A pair of these keeps an air cylinder's tool plate straight, so 8,000 are needed a year. Measured forward from the body's rear face, each slides in a greased bronze bush of 20.03 mm bore from 17 to 62 mm and ends, retracted, at 71.3 mm in a plate recess 20.1 mm wide; an M8 bolt reaches 18 mm into it and is tightened to 21.6 N m while a spanner holds it in the gap between 62.5 and 70.5 mm. It moves 25.4 mm forward, must still fill the bush there, and carries 100 N sideways at a tool face that is then at 103.9 mm; behind the body it may emerge through 22 mm holes, in lightly dusty air.

I cut it from ground, chromed and polished C45 bar, 20 f7, which suits the bronze as bought. Only the ends are machined.

At full stroke the side load bends it by 100 N × 41.9 mm at the bush's mouth, about 5 MPa. Strength is no concern.

The rod is 89.3 mm long. Its free end stands 18 mm behind the body when retracted and stops at 7.4 mm when extended, so full-diameter bar still fills the bush. A slim chamfer, 1 mm by 1.7 mm, leads it in at assembly.

Flats 17 mm apart take the spanner. They run 9 mm back from the plate end, to 62.3 mm, and so are just clear of the bush at rest. The M8 hole is drilled clear for its first 6 mm, which lets the bolt stretch and leaves 12 mm of it in the thread. Between that bore and the flats there is 4 mm of steel.

CAD program (CadQuery, mm):

```python
"""Guide rod. z = 0 is the free end."""

import math
import cadquery as cq

STROKE = 25  # +1.5/0
BODY_L = 37.5 + STROKE
GAP = 8  # body to plate, retracted
BREAK = 0.3  # broken edges
BAR_UNDER = 0.03  # the rods are ground, hard chromed and polished bar, sold to f7
M8 = 8
M8_CORE = 6.8
M8_CLEAR = 9
THREAD_MOUTH = 0.2  # chamfer beyond the major diameter
DRILL_PAST = 4  # a tap drill's full diameter beyond the thread
DRILL_ANGLE = 118
PLATE_Y = BODY_L + GAP
PILOT_DEPTH = 0.8
ROD_END_Y = PLATE_Y + PILOT_DEPTH
ROD_RELIEF_L = 6  # clear bore before the thread: it takes the bolt's run-out and lets the bolt stretch
ROD_THREAD_L = 23  # from the end face
GUIDE_D = 20
GUIDE_BAR = GUIDE_D - BAR_UNDER
GUIDE_FLATS_AF, GUIDE_FLATS_L = 17, 9  # for the spanner that holds a rod while its bolt is tightened
GUIDE_OUT = 18  # behind the body, retracted
GUIDE_L = GUIDE_OUT + ROD_END_Y
GUIDE_TAIL, GUIDE_TAIL_L = 1, 1.7  # chamfer at the free end


def point_length(d):
    """Length of a twist drill's point."""
    return d / 2 / math.tan(math.radians(DRILL_ANGLE / 2))


def relieved_hole(d, core, thread_l, clear, relief_l):
    """A tapped hole whose mouth is drilled clear of the bolt, down from z = 0."""
    depth = thread_l + DRILL_PAST
    return (
        cq.Workplane("XZ")
        .polyline([
            (0, 0),
            (0, -depth - point_length(core)),
            (core / 2, -depth),
            (core / 2, -thread_l),
            (d / 2, -thread_l),
            (d / 2, -relief_l - point_length(clear - d)),
            (clear / 2, -relief_l),
            (clear / 2, -THREAD_MOUTH),
            (clear / 2 + THREAD_MOUTH, 0),
        ])
        .close()
        .revolve(360, (0, 0), (0, 1))
    )


r = GUIDE_BAR / 2
thread = relieved_hole(M8, M8_CORE, ROD_THREAD_L, M8_CLEAR, ROD_RELIEF_L)

# spanner flats
flats = (
    cq.Workplane("XY", origin=(0, 0, GUIDE_L))
    .rarray(GUIDE_FLATS_AF + r, 1, 2, 1)
    .rect(r, GUIDE_D)
    .extrude(-GUIDE_FLATS_L)
)

rod = (
    cq.Workplane("XZ")
    .polyline([
        (0, 0),
        (r - GUIDE_TAIL, 0),
        (r, GUIDE_TAIL_L),
        (r, GUIDE_L - BREAK),
        (r - BREAK, GUIDE_L),
        (0, GUIDE_L),
    ])
    .close()
    .revolve(360, (0, 0), (0, 1))
    .cut(thread.translate((0, 0, GUIDE_L)))
    .cut(flats)
)

result = rod
```
